80 of these are needed a year, eight to a robot. They are the uprights behind a wire mesh that protects glass UV lamps.

- The mesh is stainless, about 1,314 mm high, with 1.6 mm wires. It lies on the front of the uprights, 21 mm from the glass, and must not touch it.
- Three wooden shelves support each upright from behind, at 12.5, 662.5 and 1,262.5 mm above its foot. The outer uprights are fastened there to M4 threads, from the front.
- Room in the shelves is 15 mm deep and 28 mm wide, with 15 mm of flat floor.
- The mesh must be earthed through an upright, by an M5 stud 75 mm above the foot.
- A person may push with 100 N anywhere.
- All uprights should be interchangeable.
- The lamps give off UV-C.

With the longest span at 650 mm, a 15 x 15 mm tube with 1 mm walls bows at most 4.5 mm under 100 N, well short of the glass. The stress is about 84 MPa at a rivet hole in mid-span. 6063-T6 tube of this size is a stock section, so I saw it to 1,325 mm and drill it in a jig.

The metal stays bare, because a coating would insulate the mesh from its earth.

Tightening a screw across a thin tube would crush it. At each shelf the front wall therefore has an 8.5 mm hole that lets the M4 screw's head through, and the head bears on the rear wall round a 4.5 mm hole. At the earth stud it is the other way round: an 8.5 mm hole in the rear wall admits a sleeve that bears on the front wall.

Five 4.9 mm holes in front, 300 mm apart, take the rivets for the mesh. Every upright has all the holes, so any of them fits anywhere.

CAD program (CadQuery, mm):

```python
"""Guard rib. The mesh lies on its +y side."""

import cadquery as cq

CLEAR = {3: 3.4, 4: 4.5, 5: 5.5, 6: 6.6, 8: 9}
LEDGE_T = 25
LEDGE_ROWS = (0, 650, 1250)  # undersides of the three shelves, above the rib's foot
GUARD_H = 1325
RIB = 15
RIB_WALL = 1
RIB_RIVETS = [37.5 + 300 * k for k in range(5)]
RIB_STUD = 75
RIVET = (4.8, 16)
RIB_ACCESS = 8.5

RIB_SCREWS = [z + LEDGE_T / 2 for z in LEDGE_ROWS]
RIB_HOLES = [(1, RIB_SCREWS, RIB_ACCESS), (1, [RIB_STUD], CLEAR[5]), (1, RIB_RIVETS, RIVET[0] + 0.1), (-1, RIB_SCREWS, CLEAR[4]), (-1, [RIB_STUD], RIB_ACCESS)]  # wall, heights, diameter

rib = (
    cq.Workplane("XY")
    .rect(RIB, RIB)
    .rect(RIB - 2 * RIB_WALL, RIB - 2 * RIB_WALL)
    .extrude(GUARD_H)
)
for s, heights, d in RIB_HOLES:
    holes = (
        cq.Workplane("XZ")
        .pushPoints([(0, z) for z in heights])
        .circle(d / 2)
        .extrude(-s * RIB / 2)
    )
    rib = rib.cut(holes)

result = rib
```
